- The last sheet of a toothed rotor core, the one that lies against the magnet. A rotor has two such cores, and they should be built from the same sheets.
- Shaft seat: Ø6.515, which must grip the core.
- Stator: bore Ø19, teeth at 3.6°, air gap 0.05 mm.
- Magnet: flat ring, Ø14.5 × Ø6.6, bonded to this sheet.
- The sheet before it has four pegs, Ø1.02 and 0.2 mm high, at radius 6.5, on the diagonals.
- In the press, two Ø1 pins pass both cores and must set their teeth half a pitch apart. The press must also refuse a core that is the wrong way up.
- Torque 0.08 N·m.
- 200,000 a year.

A brittle magnet needs a flat face, and pegs at radius 6.5 would stand right under it. This sheet therefore has four through holes in place of pegs: it takes those of the sheet before and adds none.

It is stamped from 0.5 mm M400-50A: Ø18.9, with 100 teeth 0.3 mm deep and 0.25 mm wide at the tip. The 6.5 mm bore gives 0.015 mm of press on the shaft.

Two Ø1 holes at radius 8, outside the magnet, take the pins. They lie a quarter pitch off a tooth. Turn one core over and its teeth shift a quarter pitch the other way, so the two cores end up half a pitch apart.

Two more holes, Ø1.2 at radius 5, lie on a line 20° from the first pair. On a core turned over they fall on the other side, so short pins in the press accept it one way up only.

The model, in CadQuery:

```python
"""Rotor end lamination."""

import math
import cadquery as cq

SHEET = 0.5
BORE, AIR_GAP = 19, 0.05  # fits, run-outs and heat take 0.043 of the gap at the very most
ROTOR_D = BORE - 2 * AIR_GAP
ROTOR_TEETH = 100
TOOTH_PITCH = 360 / ROTOR_TEETH
TOOTH_TIP, TOOTH_ROOT, TOOTH_H = 0.42, 0.58, 0.3  # widths as parts of the pitch, and depth
PEG_D = 1  # interlocks that join the sheets in the die
ROTOR_PEG_R = 6.5
CLOCK_D, CLOCK_R = 1, 8  # two pins of the pressing jig pass both cores outside the magnet, a quarter pitch off a tooth
NEST_D, NEST_R, NEST_ANGLE = 1.2, 5, 20  # short pins in the jig's nest and ram take each core one way up only
CORE_BORE = 6.5


def polar(r, angle):
    return r * math.cos(math.radians(angle)), r * math.sin(math.radians(angle))


ROTOR_PEGS = [polar(ROTOR_PEG_R, 45 + 90 * k) for k in range(4)]
CLOCK_HOLES = [(CLOCK_R, 0), (-CLOCK_R, 0)]
NEST_HOLES = [polar(NEST_R, NEST_ANGLE), polar(-NEST_R, NEST_ANGLE)]


def tooth_gap(tip_r, root_r, angle):
    """The gap between two teeth; its flanks run on past the tips by half their height."""
    at_tip, at_root = (1 - TOOTH_TIP) * TOOTH_PITCH / 2, (1 - TOOTH_ROOT) * TOOTH_PITCH / 2
    past_r, at_past = tip_r + (tip_r - root_r) / 2, at_tip + (at_tip - at_root) / 2
    return [polar(past_r, angle - at_past), polar(root_r, angle - at_root), polar(root_r, angle + at_root), polar(past_r, angle + at_past)]


ROTOR_GAPS = [tooth_gap(ROTOR_D / 2, ROTOR_D / 2 - TOOTH_H, (n + 0.75) * TOOTH_PITCH) for n in range(ROTOR_TEETH)]

gaps = cq.Workplane("XY")
for gap in ROTOR_GAPS:
    gaps = gaps.polyline(gap).close()
gaps = gaps.extrude(SHEET)

holes = (
    cq.Workplane("XY")
    .pushPoints(CLOCK_HOLES).circle(CLOCK_D / 2).extrude(SHEET)
    .pushPoints(NEST_HOLES).circle(NEST_D / 2).extrude(SHEET)
    .pushPoints(ROTOR_PEGS).circle(PEG_D / 2).extrude(SHEET)
)

result = (
    cq.Workplane("XY")
    .circle(ROTOR_D / 2)
    .circle(CORE_BORE / 2)
    .extrude(SHEET)
    .cut(gaps)
    .cut(holes)
)
```
